- Guards chains, gears and shaft ends on the outside of a machine housing.
- Datum: the housing's outer face, on its centre line; heights from the floor.
- The face is 915 mm wide and runs from 235 to 1,110 mm high.
- Moving parts and bearing flanges reach 193 mm out, up to 300 mm to each side, and from 282 to 1,004 mm high.
- Screw heads on the face stand 12 mm out, up to 409 mm to each side, and from 311 to 1,064 mm high. The cover's rim has to land outside them.
- Fixing: four lugs with M6 threads, 105 mm out and 330 mm to each side. The upper pair faces up at 1,086 mm, the lower pair down at 272 mm.
- May stand out 300 mm at most.
- Two people take it off for greasing and chain checks.
- Indoors, dust and spatter. 120 a year.

One open tray does the job: a single blank of 1.9 mm S235, laser-cut and folded on four sides. At 120 a year a drawn hood could never pay for its die.

The tray is 845 x 818 mm and 215 mm deep, which leaves about 20 mm beyond the longest shaft end. It weighs some 21 kg, fair for two people. The folded rims stiffen the thin sheet.

Its top and bottom fit over the lugs, so the tray hangs on the upper pair while the screws go in. The four 6.6 mm holes are in those two sides, 105 mm from the open edge, and the large outer face stays plain. At the corners, top and bottom lap over the sides. That closes the gaps without welding. Top and bottom have to be folded first: they are bent a degree or so past square to allow for spring-back, and standing sides, only 0.7 mm away, would stop them.

The part in CadQuery (millimetres):

```python
"""Cover. An open tray. Its outer face lies on z = 0, and z runs toward the housing, whose face is at z = 215. y is up, and y = 0 lies 679 above the floor."""

import math

import cadquery as cq

P2 = 1.9
CLEAR = {4: 4.5, 6: 6.6, 8: 9, 10: 11, 12: 13.5, 16: 17.5, 20: 22}  # ISO 273 clearance holes
HOUSING_OUT = 1035
COVER_OUT, COVER_W, COVER_Z, COVER_BEND = 1250, 845, (270, 1088), 2
COVER_LUG_Y = 330
COVER_SCREW_AT = 105
X, Y, Z = cq.Vector(1, 0, 0), cq.Vector(0, 1, 0), cq.Vector(0, 0, 1)


def bent_edge(plane, edge, radius, thick):
    """The section of a square bend that rises from the sheet's edge."""
    outer = radius + thick
    s = math.sqrt(0.5)
    return (
        cq.Workplane(plane)
        .moveTo(edge, 0)
        .threePointArc((edge + outer * s, outer - outer * s), (edge + outer, outer))
        .lineTo(edge + radius, outer)
        .threePointArc((edge + radius * s, outer - radius * s), (edge, thick))
        .close()
    )


COVER_FLAT = (COVER_W / 2 - COVER_BEND - P2, (COVER_Z[1] - COVER_Z[0]) / 2 - COVER_BEND - P2)  # half sizes between the bends
COVER_DEPTH = COVER_OUT - HOUSING_OUT
COVER_LAPS = (COVER_BEND + P2, COVER_BEND - 0.7)  # top and bottom lap over the sides, which closes the corners

(half_w, half_h), rim = COVER_FLAT, COVER_BEND + P2
cover = cq.Workplane("XY").box(2 * half_w, 2 * half_h, P2, centered=(True, True, False))
for way, edge, half, lap in ((X, half_w, half_h, COVER_LAPS[1]), (Y, half_h, half_w, COVER_LAPS[0])):
    for side in (-1, 1):
        out = way * side
        plane = cq.Plane(origin=(0, 0, 0), xDir=out, normal=out.cross(Z))
        bend = bent_edge(plane, edge, COVER_BEND, P2).extrude(half, both=True)
        wall = (
            cq.Workplane(plane)
            .moveTo(edge + COVER_BEND, rim)
            .lineTo(edge + rim, rim)
            .lineTo(edge + rim, COVER_DEPTH)
            .lineTo(edge + COVER_BEND, COVER_DEPTH)
            .close()
            .extrude(half + lap, both=True)
        )
        cover = cover.union(bend).union(wall)

screw_holes = (
    cq.Workplane("XZ", origin=(0, 0, COVER_DEPTH - COVER_SCREW_AT))
    .pushPoints([(-COVER_LUG_Y, 0), (COVER_LUG_Y, 0)])
    .circle(CLEAR[6] / 2)
    .extrude(COVER_W, both=True)
)

result = cover.cut(screw_holes)
```
